- Foot pedal that turns the floor lock's shaft on a rolling hospital stand; 150 a year.
- Datum: the shaft's axis, level, 95 mm above the floor, and the middle of its length.
- The shaft ends in two flat faces, 86 mm to each side. Each has four M6 threads on a 24 mm circle.
- Pressing down turns the shaft 15°. Latching takes 72 N·m. Someone may also put 800 N on the pedal's rear edge.
- The foot comes from behind. From 63 mm above the axis upward, the base cover's rear face stands 130 mm behind the axis; below that the way is open.
- Castors swing on both sides and come within 98 mm of the middle.
- Wet floors, shoes and disinfectant.

The pedal has to reach from both shaft ends, under the cover, to a foot behind it. One 4 mm mild steel blank does this: laser cut, with both arms folded down from the tread. There is no weld, and two bends suit 150 a year.

The arms lie outside the shaft's faces, so the pedal is 180 mm wide and clears the castors by 8 mm a side. The tread is 90 mm long and rises 10° toward the cover, and the pedal stays 5 mm behind the cover's rear face. Its rear edge is 226 mm behind the axis, so latching takes 72 / 0.226 = 320 N there. The 15° stroke lowers that edge by about 60 mm.

With 800 N on the edge, each arm carries 90 N·m. At the shaft it is about 40 mm deep, which gives 4 × 40² / 6 = 1,067 mm³. The screw holes above and below the axis leave 677 mm³ of that: 90,000 / 677 = 133 MPa at most, below the steel's 235 MPa. Four 6.6 mm holes in each arm take the screws. Paint protects the steel.

Wet shoes need a gentle slope and a rough tread. When latched, the tread slopes 10 + 15 = 25°. Smooth wet paint has a friction of 0.3 at best, which holds a shoe only up to 17°. So the tread is covered with coarse non-slip tape for wet areas, 160 × 85 mm, of class R13 to DIN 51130: that class holds a shoe on an oiled slope of more than 35°. A tread that sloped 28° at rest would reach 43° when latched, too steep to trust to the tape. The tape goes on over the cured paint, its edges are sealed against disinfectant, and it is replaced when its grit wears smooth.

The model, in build123d:

```python
"""Lock pedal."""

from functools import cache
from math import acos, cos, radians, sin, tan
from build123d import *

PEDAL_HALF = 90
PEDAL_T = 4
PEDAL_SLOPE = 10  # 25 degrees when latched, where the tread's non-slip tape still holds a wet shoe
CLEAR = {3: 3.4, 4: 4.5, 5: 5.5, 6: 6.6, 8: 9, 10: 11}
X, Y, Z = Vector(1, 0, 0), Vector(0, 1, 0), Vector(0, 0, 1)
HERE = Location()
ALONG_X, FACING = Plane.YZ.location, Plane.XZ.location  # sketches in (y, z) and (x, z); FACING's height runs along -y


def at(origin, z=Z, x=None):
    return Plane(origin=origin, x_dir=x, z_dir=z).location


def polar(r, angle):
    return r * cos(radians(angle)), r * sin(radians(angle))


def ring(r, count, start=0):
    return [polar(r, start + 360 * k / count) for k in range(count)]


def ups(spots, z):
    """Places that look up; a hole or screw goes in against a place's z."""
    return [Pos(x, y, z) for x, y in spots]


def moved(frame, places, rise=0):
    return [frame * p * Pos(0, 0, rise) for p in places]


def spot(frame, *point):
    return (frame * Pos(*point)).position


ADD, CUT, KEEP = Mode.ADD, Mode.SUBTRACT, Mode.INTERSECT
HOLES = []


def outline(*corners):
    """A polygon through (x, y) or (x, y, radius)."""
    points, ends = [Vector(c[0], c[1]) for c in corners], []
    for k, corner in enumerate(corners):
        p, r = points[k], corner[2] if len(corner) > 2 else 0
        back, on = (points[k - 1] - p).normalized(), (points[(k + 1) % len(points)] - p).normalized()
        half = acos(max(-1, min(1, back.dot(on)))) / 2
        ends.append((p + back * r / tan(half), p + (back + on).normalized() * (r / sin(half) - r), p + on * r / tan(half)) if r else (p, None, p))
    with BuildSketch() as sketch:
        with BuildLine():
            for (start, middle, end), (following, _, _) in zip(ends, ends[1:] + ends[:1]):
                if middle is not None:
                    ThreePointArc(start, middle, end)
                if (following - end).length > 1e-6:
                    Line(end, following)
        make_face()
    return sketch.face()


def strip(path, t, r):
    """The section of a bent sheet: its middle line, thickness and inside radius."""
    points, sides = [Vector(*p) for p in path], ([], [])
    for k, p in enumerate(points):
        before, after = (p - points[k - 1] if k else points[1] - p).normalized(), (points[k + 1] - p if k + 1 < len(points) else p - points[k - 1]).normalized()
        normal, turn = Z.cross(before + after) / (1 + before.dot(after)), before.cross(after).Z
        for side, corners in zip((1, -1), sides):
            q = p + normal * side * t / 2
            corners.append((q.X, q.Y, 0 if abs(turn) < 1e-9 else r if turn * side > 0 else r + t))
    return outline(*sides[0], *sides[1][::-1])


def slab(face, z0, z1, mode=ADD, on=HERE, taper=0):
    """The sketch extruded from height z0 to z1."""
    face = face if (face.normal_at().Z > 0) == (z1 > z0) else -face
    return extrude(on * Pos(0, 0, z0) * face, amount=abs(z1 - z0), taper=taper, mode=mode)


def holes(places, d, depth, tap=0, thread=0, sink=0, ream=False, flat=False, pitch=0):
    """Drilled holes, with the drill's point; tapped (at the major diameter), countersunk or reamed."""
    r, mouth = d / 2, (tap or d) / 2
    top = [(sink / 2, 0), (mouth, mouth - sink / 2)] if sink else [(mouth, 0)]
    middle = [(mouth, -thread), (r, -thread)] if tap else []
    cutter = Solid.revolve(FACING * outline((0, 0), *top, *middle, (r, -depth), (0, -depth - (0 if flat else 0.6 * r))), 360, Axis.Z)
    add([cutter.moved(p) for p in places], mode=CUT)
    HOLES.extend(dict(place=p, d=d, depth=depth, tap=tap, thread=thread, sink=sink, ream=ream, flat=flat, pitch=pitch) for p in places)


def passed(places, m, depth):
    holes(places, CLEAR[m], depth)


PEDAL_BOLTS = [p for side in (-1, 1) for p in moved(at((0, side * PEDAL_HALF, 0), Y * side, X), ups(ring(12, 4), 0))]
TREAD = Pos(-226, 0, 61) * Rot(0, -PEDAL_SLOPE, 0)  # the tread's upper face, from the pedal's pivot


@cache
def make_lock_pedal():
    middle = PEDAL_HALF - PEDAL_T / 2
    corner = lambda x, z: (lambda p: (p.X, p.Z))(spot(TREAD, x, 0, z))
    with BuildPart() as pedal:
        slab(strip([(-middle, -200), (-middle, -PEDAL_T / 2), (middle, -PEDAL_T / 2), (middle, -200)], PEDAL_T, 4), -40, 250, on=TREAD * ALONG_X)
        slab(outline(corner(0, 1), corner(0, -20), (-191, -14, 10), (22, -20, 18), (22, 20, 18), (-136, 24, 15), corner(90, -24), corner(90, 1)), -PEDAL_HALF, PEDAL_HALF, KEEP, FACING)
        passed(PEDAL_BOLTS, 6, PEDAL_T + 1)
    return pedal.part


result = make_lock_pedal()
```
